- Pivot for a snap latch on a thin steel lid, and the spring that makes it snap.
- Datum: the pivot axis, at the middle of a lid side.
- Lid: a flat upright face 2.8 mm inboard of the axis, straight for 79 mm. At its foot is a rolled edge whose top is 2.4 mm below the axis. The lid may not be pierced.
- Latch: a bore 2.7 mm in diameter and 60 mm long, centred on the axis, in a curl that is stamped open and closed round the pivot. It turns by 200 degrees and may shift by about 0.5 mm each way along it.
- The latch must not rattle: press it with about 25 N at rest. When shut it is pulled down by up to 0.3 mm, which should take about 70 N.
- 7,300 such pulls in five years; food acids, salt, dishwasher.
- Quantity: 800,000 a year, four to a box.

One wire can be both pin and spring if it is bowed inside the bore. I take 2.4 mm wire, which leaves 0.3 mm of play for the bow to fill. Formed with a 0.7 mm bow, it is held at 0.3 mm, its middle against the top of the bore and its ends against the bottom. At about 70 N/mm the 0.4 mm makes up to 28 N, which covers the 25 N asked.

At the full pull the stress is about 560 MPa. Annealed 304 would set, so the wire is half-hard 304, which yields at 760 MPa.

Both ends crank 1.6 mm toward the lid at 45 degrees, with bends of one wire diameter. The cranks' corners lie 0.5 mm beyond the bore's ends and limit its shift. The ends are hammered to feet 0.96 mm thick and 4.7 mm high, which lie flat on the upright face for spot welding and stand on the rolled edge. Overall length is 79 mm, so the feet stay on the straight. A wire former makes the whole piece.

The model, in CadQuery:

```python
"""Hinge wire, drawn as the latch's bore holds it, with a 0.3 mm bow. It is formed with 0.7 mm."""

import math
import cadquery as cq

WIRE = 2.4
STAND_OFF = 2.8
CRANK = 45
NECK = 1
FOOT = 3.5
END_PLAY = 0.5
FOOT_T, FOOT_W, FOOT_BLEND = 0.4 * WIRE, 1.96 * WIRE, 1.2 * WIRE
CRANK_RISE = STAND_OFF - WIRE / 2
BOW = 0.3
FLAP_L = 60
BOW_ANGLE = math.degrees(math.atan(2 * BOW / FLAP_L))

elbow_x = FLAP_L / 2 + END_PLAY
knee_x = elbow_x + CRANK_RISE / math.tan(math.radians(CRANK))
neck_x = knee_x + NECK

# Tangent length of the bends, along the straight and along the crank
bend = WIRE * math.tan(math.radians(CRANK / 2))
bend_x = bend * math.cos(math.radians(CRANK))
bend_y = bend * math.sin(math.radians(CRANK))

path = (
    cq.Workplane("XY")
    .moveTo(-WIRE, 0)
    .lineTo(elbow_x - bend, 0)
    .tangentArcPoint((elbow_x + bend_x, bend_y), relative=False)
    .lineTo(knee_x - bend_x, CRANK_RISE - bend_y)
    .tangentArcPoint((knee_x + bend, CRANK_RISE), relative=False)
    .lineTo(neck_x, CRANK_RISE)
)
rod = cq.Workplane("YZ", origin=(-WIRE, 0, 0)).circle(WIRE / 2).sweep(path)

foot_y = STAND_OFF - FOOT_T / 2
blend = (
    cq.Workplane("YZ", origin=(neck_x, CRANK_RISE, 0))
    .circle(WIRE / 2)
    .workplane(offset=FOOT_BLEND)
    .center(foot_y - CRANK_RISE, 0)
    .slot2D(FOOT_W, FOOT_T, 90)
    .loft()
)
foot = (
    cq.Workplane("YZ", origin=(neck_x + FOOT_BLEND, foot_y, 0))
    .slot2D(FOOT_W, FOOT_T, 90)
    .extrude(FOOT)
)

half = (
    rod.union(blend)
    .union(foot)
    .rotate((0, 0, 0), (0, 1, 0), BOW_ANGLE)
    .translate((0, 0, BOW / 2))
)
right_side = cq.Workplane("YZ").rect(FLAP_L, FLAP_L).extrude(FLAP_L)
wire = half.intersect(right_side).mirror("YZ", union=True)

result = wire
```
